A stepper pipette doses by pushing this piston down a disposable syringe, 1 to 5 mm at a time, over 49.5 mm. It must seal, and leave little air under it when empty.

Heights are from the lower end of the barrel's bore, with the piston empty. The bore, in polypropylene, is 11.28 mm, held to 0.05 mm either way. Its floor falls as a cone by 1.1 mm to a throat 3.9 mm across, and the nozzle narrows from there to 1.4 mm at −42.

The pipette's jaws grip a head 7 mm across with its top at 73.3. They need three V grooves, 1 mm deep with 60° between flanks, at 68.6, 70.2 and 71.8. The jaws push or pull with up to 50 N.

Water-based liquids and ethanol, 4 to 40 °C, no lubricant. Expect 10,000 a year with the dispensers.

Seal, rod and grip are one polyethylene moulding. HDPE slides on the barrel without grease, withstands ethanol, and is soft enough for a lip to seal.

The lip is about 0.4 mm thick and 11.44 mm across, 0.16 mm more than the bore. With 0.05 mm either way on both parts, 0.06 to 0.26 mm of squeeze remains. It opens toward the liquid, so dosing pressure pushes it against the wall. The mould forms lip and spike in one cup, because a parting line across the lip would leak.

The spike follows the nozzle with 0.15 mm round it and stops 3 mm short of the opening. That leaves an estimated 85 µl of air, to be tested.

The rod is a cross, 10.7 mm wide. It would buckle at about π² × 900 MPa × 143 mm⁴ / (70 mm)², or 260 N. The head is cored, which leaves 12 mm² under the grooves: 4 MPa at 50 N.

The model, in build123d:

```python
"""Piston. A spike and a cone that fill the nozzle and the barrel's floor, a thin lip, a cross-ribbed rod and a grooved head."""

from math import radians, tan
from build123d import *

FOOT = 100  # from the nozzle's tip to the body's foot; the pipette's heights count from that foot
DRAFT = 0.6
LEDGE_Z = 4
SYRINGE_BORE_R = 5.64
NOZZLE_R = (1.5, 3.25)
SYRINGE_WALL = 1.3
FLOOR_Z, FLOOR_CONE, SPIKE_END, SPIKE_GAP = 42, 1.1, 3, 0.15
HEAD_R, HEAD_TOP, HEAD_GROOVES, GROOVE_DEPTH, LIP_SQUEEZE = 3.5, 15.3, (10.6, 12.2, 13.8), 1, 0.08
GROOVE_HALF, GROOVE_FLANK = 0.7, 30


def lean(length, angle=DRAFT):
    return length * tan(radians(angle))


FLANGE_Z = FOOT + LEDGE_Z
THROAT_R = NOZZLE_R[1] - SYRINGE_WALL

top, lip, guide = FOOT + HEAD_TOP - FLOOR_Z, SYRINGE_BORE_R + LIP_SQUEEZE, FLANGE_Z + 2.5 - FLOOR_Z
root, tip = GROOVE_HALF - lean(GROOVE_DEPTH, GROOVE_FLANK), SPIKE_END - FLOOR_Z
grooves = [(HEAD_R - deep, FOOT + z - FLOOR_Z + up) for z in HEAD_GROOVES
           for deep, up in ((0, -GROOVE_HALF), (GROOVE_DEPTH, -root), (GROOVE_DEPTH, root), (0, GROOVE_HALF))]
with BuildPart() as piston:
    with BuildSketch(Plane.XZ):
        Polygon((0, tip), (0.65, tip + 0.5), (THROAT_R - SPIKE_GAP, -FLOOR_CONE), (4.6, -0.2), (4.7, 1.4), (5, 1.4), (lip - 0.4, 0.05), (lip - 0.1, 0.05),
                (lip, 0.15), (lip, 0.35), (5.4, 1.4), (5.35, 2.3), (0, 2.4), align=None)
        Polygon((0, guide - 0.2), (5.5, guide), (5.5, guide + 1.2), (HEAD_R, guide + 1.4), *grooves, (HEAD_R, top - 0.5), (HEAD_R - 0.6, top),
                (1.6, top), (1.5, guide + 1.6), (0, guide + 1.6), align=None)
    revolve()
    with BuildSketch(Plane.XY.offset(2)):
        with PolarLocations(0, 4):
            Polygon((0, -0.8), (5.35, -0.65), (5.35, 0.65), (0, 0.8), align=None)
    extrude(amount=guide - 1.5)

result = piston.part
```
